Three limit switches ride with a lifting plate and look at a fixed flag. They need a holder, 300 a year, for a dusty hall.

Positions: x from the table's centre, y to the back, depth below the plate's underside.

- Plate: two M5 threads at (-9, 209) and (13, 209). Depths count from its underside there; in front of y 184 it is 9 thicker.
- Switches: M12 x 1, 35 long, level, with sensing faces forward at y 176. Each has two nuts, 17 across flats and 4 high.
- Low switch: x 11, depth 18. High switch: x 11, depth 90. Overtravel switch: x -11, depth 81, adjustable by 2 up and down.
- Junction box behind: 36 wide, with two M4 screws at x -10 and 14, depth 45.
- Gear cases leave 86 between them, centred on x 0. A fixed plate comes up to depth 128. Above it, at x 0, an M12 plug enters the flag's socket from the back, and its axis comes up to depth 110.5.

The switches weigh little, so position and stiffness decide. One angle of 3 mm S355 does it, laser-cut and bent once. All holes lie in the same flat cut, which sets the switches' spacing without any drilling.

The upright stands with its front at y 190, near the middle of the switches, so that nuts fit on both sides. It is 46 wide, just enough for two nuts side by side, and leaves room for leads beside the gear cases. At 100 high it holds the lowest switch and ends 28 above the fixed plate and 10.5 above the plug's axis, which leaves 3 over a plug 15 across.

The foot is 28 deep and points to the back, away from the flag. The low switch's nut stays clear of the bend, whose inner radius is 3. Low and high switches sit in round 12.5 holes. The overtravel switch has an upright slot with 4 of travel, since it must be set against the real end stop. Corners are rounded by 3.

The part in CadQuery (millimetres):

```python
"""Switch bracket, drawn upside down: z is the depth below the plate, y points forward from the brief's y 190, and x = 0 is the brief's x 2."""

import cadquery as cq

LEAD_IN = 0.5
CLEARANCE = {4: 4.5, 5: 5.5, 6: 6.6, 8: 9}
BASE_Z, BASE_T = 114, 12
BASE_TOP = BASE_Z + BASE_T
LOW_TRIP, STROKE = 1, 60  # the lift at which the low switch answers, and from there to the high switch
OVER_HIGH = 64
CARRIER_Z = 256
SHEET_T, BEND_R, SHEET_CORNER = 3, 3, 3
BRACKET_W, BRACKET_H, FOOT_L, FOOT_HOLE_Y, FOOT_HOLE_X = 46, 100, 28, 19, 11
BRACKET_X = 2
SWITCH = (12, 35, 17, 4)  # M12 x 1: thread, length, nut across flats, nut's height
SWITCH_SIDE = 2.5  # across the gap of 2 to the flag, a switch sees the flag until its edge lies so far beside the switch's axis
SWITCH_TRAVEL = 4  # of the overtravel switch in its slot, where it is set against the lower stop
SWITCH_X, LOW_SWITCH_Z = 11, 238
JUNCTION_Z, JUNCTION_SCREW_X, JUNCTION_SCREW_UP = 203, 12, 8
FLAG_TAB = 7
FLAG_H = LOW_SWITCH_Z + LOW_TRIP - SWITCH_SIDE - BASE_TOP

OVER_SWITCH_Z = BASE_TOP + FLAG_H + SWITCH_SIDE - OVER_HIGH
SWITCH_PLACES = ((SWITCH_X, LOW_SWITCH_Z), (SWITCH_X, LOW_SWITCH_Z - FLAG_TAB - 2 * SWITCH_SIDE - STROKE), (-SWITCH_X, OVER_SWITCH_Z))  # low, high, overtravel
SWITCH_HOLES = [(x - BRACKET_X, CARRIER_Z - z, SWITCH[0] + LEAD_IN) for x, z in SWITCH_PLACES]
BRACKET_HOLES = SWITCH_HOLES[:2] + [(side * JUNCTION_SCREW_X, CARRIER_Z - JUNCTION_Z - JUNCTION_SCREW_UP, CLEARANCE[4]) for side in (-1, 1)]
BRACKET_SLOTS = [(*SWITCH_HOLES[2], SWITCH_TRAVEL)]

# The foot lies on z = 0 toward -y, and the upright's outer face is y = 0.
outer = BEND_R + SHEET_T
bracket = (
    cq.Workplane("YZ")
    .moveTo(-FOOT_L, 0)
    .lineTo(-outer, 0)
    .tangentArcPoint((0, outer), relative=False)
    .lineTo(0, BRACKET_H)
    .lineTo(-SHEET_T, BRACKET_H)
    .lineTo(-SHEET_T, outer)
    .tangentArcPoint((-outer, SHEET_T), relative=False)
    .lineTo(-FOOT_L, SHEET_T)
    .close()
    .extrude(BRACKET_W / 2, both=True)
    .edges("(|Z and <Y) or (|Y and >Z)")
    .fillet(SHEET_CORNER)
)

foot_holes = (
    cq.Workplane("XY")
    .pushPoints([(-FOOT_HOLE_X, -FOOT_HOLE_Y), (FOOT_HOLE_X, -FOOT_HOLE_Y)])
    .circle(CLEARANCE[5] / 2)
    .extrude(SHEET_T)
)
bracket = bracket.cut(foot_holes)

# holes (x, height, diameter), and upright slots (x, height, width, travel)
for x, height, d in BRACKET_HOLES:
    bracket = bracket.cut(cq.Workplane("XZ").center(x, height).circle(d / 2).extrude(SHEET_T))
for x, height, wide, travel in BRACKET_SLOTS:
    bracket = bracket.cut(cq.Workplane("XZ").center(x, height).slot2D(travel + wide, wide, 90).extrude(SHEET_T))

result = bracket
```
